- Carries screens and two loudspeakers above a row of three rack bays; 35 kg in all, on bases up to 200 mm deep.
- Measure x from the desk's centre, y back from its front edge and z from the floor.
- Ends: two upright cheeks with inner faces at x = ±753. Each has connector bolts at y = 615 and 775 and 8 mm dowels at y = 647 and 743, all at z = 890. The bolts suit housings centred 24 mm in.
- Below: two dividers at x = ±254, top edges at z = 881, with connector housings at y = 647 and 775 and a dowel at y = 711.
- Room between the cheeks: y = 573 to 820, z = 881 to 902.
- Dry room, warm air from the equipment below.
- Yearly need: 600.

With dividers under it, the shelf spans 490 mm at a time. An 18 mm MDF board, 237 mm wide before banding, sags 343 × 490³/(48 × 3000 × 115,000) = 2.4 mm at first, even with all 35 kg in the middle of one bay. Under a lasting load MDF creeps to about three times its first sag: 7 mm if all of it stays in one bay, but 3 × 0.8 = 2.4 mm with the load shared between the three. A thicker board isn't needed, and 18 mm centres on the bolts at z = 890.

The board is bought melamine-faced and cut to 1506 × 237 mm. Band on the two long edges makes it 240 wide, enough for the 200 mm bases. The ends stay bare because they seat on the cheeks.

All face holes are on the underside, so the top stays clean. Each end has two 15 mm cam bores, 13.5 deep and 24 mm from the end, met by 8 mm holes bored in mid-thickness. The bolts for the dividers go into threaded inserts, in holes 14 deep that leave 4 mm under the top face.

CAD program (FreeCAD, mm):

```python
"""Shelf, drawn upside down about its middle, which stands at x = 0, y = 695, z = 890; +Y points to the desk's front."""

import FreeCAD as App
import Part
from FreeCAD import Vector

THIN = 18
BAND = 1.5
BAY = 490
BAY_PITCH = BAY + THIN
INSIDE = 3 * BAY + 2 * THIN  # between the cheeks
SHELF_W = 240
CAM_EDGE = 24
CAM_BORE, CAM_WAY = (15, 13.5), (8, CAM_EDGE)
DOWEL_D, DOWEL_L, DOWEL_GRIP, DOWEL_ROOM = 8, 30, 11.5, 0.5
DOWEL_FACE, DOWEL_EDGE = (DOWEL_D, DOWEL_GRIP + DOWEL_ROOM), (DOWEL_D, DOWEL_L - DOWEL_GRIP + DOWEL_ROOM)
INSERT_PILOT = (8.5, 14)
SHELF_FITTINGS = (-80, 80), (-48, 48)
DIVIDER_TOP_FITTINGS = (-48, 80), (16,)

length = INSIDE
width = SHELF_W - 2 * BAND

end_cams, end_dowels = SHELF_FITTINGS
divider_bolts, divider_dowels = DIVIDER_TOP_FITTINGS
cam_x = length / 2 - CAM_EDGE
divider_x = BAY_PITCH / 2


def drill(size, start, direction):
    diameter, depth = size
    return Part.makeCylinder(diameter / 2, depth, start, direction)


board = Part.makeBox(length, width, THIN, Vector(-length / 2, -width / 2, -THIN / 2))
holes = []

# The underside faces +Z: cams at the ends, inserts and dowels over the dividers
down = Vector(0, 0, -1)
for side in (-1, 1):
    holes += [drill(CAM_BORE, Vector(side * cam_x, y, THIN / 2), down) for y in end_cams]
    holes += [drill(INSERT_PILOT, Vector(side * divider_x, -y, THIN / 2), down) for y in divider_bolts]
    holes += [drill(DOWEL_FACE, Vector(side * divider_x, -y, THIN / 2), down) for y in divider_dowels]

# Bolt ways and dowel holes in both ends
for side in (-1, 1):
    inward = Vector(-side, 0, 0)
    holes += [drill(CAM_WAY, Vector(side * length / 2, y, 0), inward) for y in end_cams]
    holes += [drill(DOWEL_EDGE, Vector(side * length / 2, y, 0), inward) for y in end_dowels]

result = board.cut(holes)
Part.show(result)
```
